A vacuum oven's glass door pane closes on the bare rim of its chamber. The seal between them is wanted.

- Rim: 305 x 280 mm outside, 2.5 thick, inside corners R22, standing 14 proud of the front plate.
- Pane: flat, 344 x 320, on the same centre, floating on springs. In the drawing it stands 8 mm off the rim with the door latched, and the springs press it with only 148 N in all. That must start the seal.
- Under vacuum the air presses with 8.4 kN. The pane may then move in by 2.1 mm at most, counted from the drawn 8 mm: its nuts stop it 3.5 in from there, and rim and door stray 1.4.
- Shelves slide past as close as 2 mm to the chamber's side walls.
- Users pull the seal off by hand to clean it, and renew it about once a year.
- Water vapour; the chamber's walls reach 150 °C in a warm-up, and 180 °C in a fault.
- 2,000 a year for new ovens, spares on top.

A gentle first touch and then 8.4 kN are two jobs, so the seal has two edges.

A thin lip flares outward to 9.6 mm above the rim. It meets the glass 1.2 mm before the bead does, and outside air pushes it on harder. The bead, 8.4 high, takes the load: 8,400 / 1,120 mm = 7.5 N a millimetre. Latched, the springs give only 148 / 1,120 = 0.13 N a millimetre, and the lip takes most of that. The bead is then barely touched, and the pane stands about 8.3 off the rim, not 8: to squeeze the bead by 0.4 would take 0.5 N a millimetre or more. So the seal starts on the lip alone. In silicone of 65 Shore A I expect the bead to be squeezed 2.0 to 2.3 under vacuum. That leaves the glass at least 8.4 - 2.3 = 6.1 off the rim, so at most 1.9 in from the 8 mm, where 2.1 is allowed, still to be tested.

The groove is 2.0 wide on a 2.5 rim and grips without adhesive, so it pulls off by hand. Inside, the skirt is at most 1 mm thick, to let shelves pass. Outside there is room for an 8 mm apron, 13 deep, which ends 1 mm before the front plate.

Silicone bears the heat. It is compression moulded as one ring, because a joint could leak.

The model, in CadQuery:

```python
"""Gasket. Its groove's floor lies on the rim at z = 0. The flared lip follows the floating pane and makes the first seal;
the bead takes the air's load. It is drawn free, into the pane and the wall."""

import cadquery as cq

ROOM_W = 300
ROOM_H = 275
ROOM_R = 22
WALL = 2.5
GASKET_IN, GASKET_OUT, GASKET_SKIRT, GASKET_HEAD, GASKET_SQUEEZE = 1, 10, 7, 8, 0.4  # the last two: the pane's drawn place over the rim, and how far the free bead reaches into it. The springs hardly squeeze the bead; in 65 Shore A the air's 8.4 kN squeeze it 2.0 to 2.3, about 25%
GASKET_GRIP, GASKET_APRON, SKIRT_EDGE = 0.5, 13, 0.5  # on the chamber's wall
GASKET_SHOULDER, BEAD_W, BEAD_FLAT, LIP_OUT, LIP_EDGE, LIP_ROOT = 5.5, 7.5, 3, 13.5, 9, 2

x, y, r = ROOM_W / 2, ROOM_H / 2, ROOM_R
room_outline = (
    cq.Workplane("XY")
    .moveTo(x, 0)
    .lineTo(x, r - y)
    .tangentArcPoint((-r, -r))
    .lineTo(r - x, -y)
    .tangentArcPoint((-r, r))
    .lineTo(-x, y - r)
    .tangentArcPoint((r, r))
    .lineTo(x - r, y)
    .tangentArcPoint((r, -r))
    .close()
)

crest, shoulder = GASKET_HEAD + GASKET_SQUEEZE, GASKET_SHOULDER
groove = [(-GASKET_IN, 0), (-SKIRT_EDGE, -GASKET_SKIRT), (0, -GASKET_SKIRT), (0, 0), (WALL - GASKET_GRIP, 0), (WALL - GASKET_GRIP, -GASKET_APRON), (GASKET_OUT, -GASKET_APRON)]
lip = [(GASKET_OUT, shoulder - 1), (LIP_OUT, LIP_EDGE), (LIP_OUT - 1, LIP_EDGE + 0.6), (GASKET_OUT - LIP_ROOT, shoulder)]
bead = [(BEAD_W - GASKET_IN, shoulder), (WALL + BEAD_FLAT / 2, crest), (WALL - BEAD_FLAT / 2, crest), (-GASKET_IN, shoulder)]
section = (
    cq.Sketch()
    .polygon([*groove, *lip, *bead, groove[0]])
    .vertices(cq.selectors.BoxSelector((-GASKET_IN, crest - 0.1, -1), (BEAD_W, crest + 0.1, 1)))
    .fillet(2)
    .reset()
)
gasket = cq.Workplane("XZ", origin=(ROOM_W / 2, 0, 0)).placeSketch(section).sweep(room_outline)

result = gasket
```
